- Fixed axle for two gears that turn at different speeds, one above the other, in a servo.
- Foot: a brass bush, bore 1.97 mm, from z 0 to 2. Nothing may stand out below z 0.
- Head: a brass bush, bore 2.00 mm, from z 14.3 to 16.3, in a cover that is fitted after the gears, and blind.
- Gears, with steel bores of 2.00 mm, at z 2.05 to 4.85 and 4.9 to 14.25. The pin is inserted from above through the lower one.
- At stall the upper gear's teeth push sideways with 318 N at z 7.9 and 119 N at z 12.75.
- Greased, indoors. Make 50,000 a year.

The gears' bores limit the pin to just under 2 mm, so strength has to come from the material. Taken as a point load on a simple span of 12.3 mm, the 318 N alone bends it with 976 N·mm, or 1,260 MPa. The gear's long bore spreads the load and lowers this, but soft steel is still ruled out. Hardened 100Cr6 takes it and gives the steel gears a harder surface to run on. The blank is headed from wire, then hardened and ground.

One ground diameter of 1.99 mm does both jobs: it is 0.02 mm tight in the foot bush and 0.01 mm loose in the gears and the head bush. No step is needed.

At 16.2 mm it stands flush with the foot and ends 0.1 mm short of the head bush's far end. Both ends taper by 0.25 mm in radius over 0.5 mm, which starts the press fit and lets the cover's bush find the tip.

The model, in CadQuery:

```python
"""Centre pin."""

import cadquery as cq

PIN_D = 1.99
PIN_TAPER = 0.25
PIN_TAPER_L = 0.5
CENTRE_PIN_L = 16.2

length = CENTRE_PIN_L
r, nose = PIN_D / 2, PIN_D / 2 - PIN_TAPER

result = (
    cq.Workplane("XZ")
    .polyline([(0, 0), (nose, 0), (r, PIN_TAPER_L), (r, length - PIN_TAPER_L), (nose, length), (0, length)])
    .close()
    .revolve(360, (0, 0, 0), (0, 1, 0))
)
```
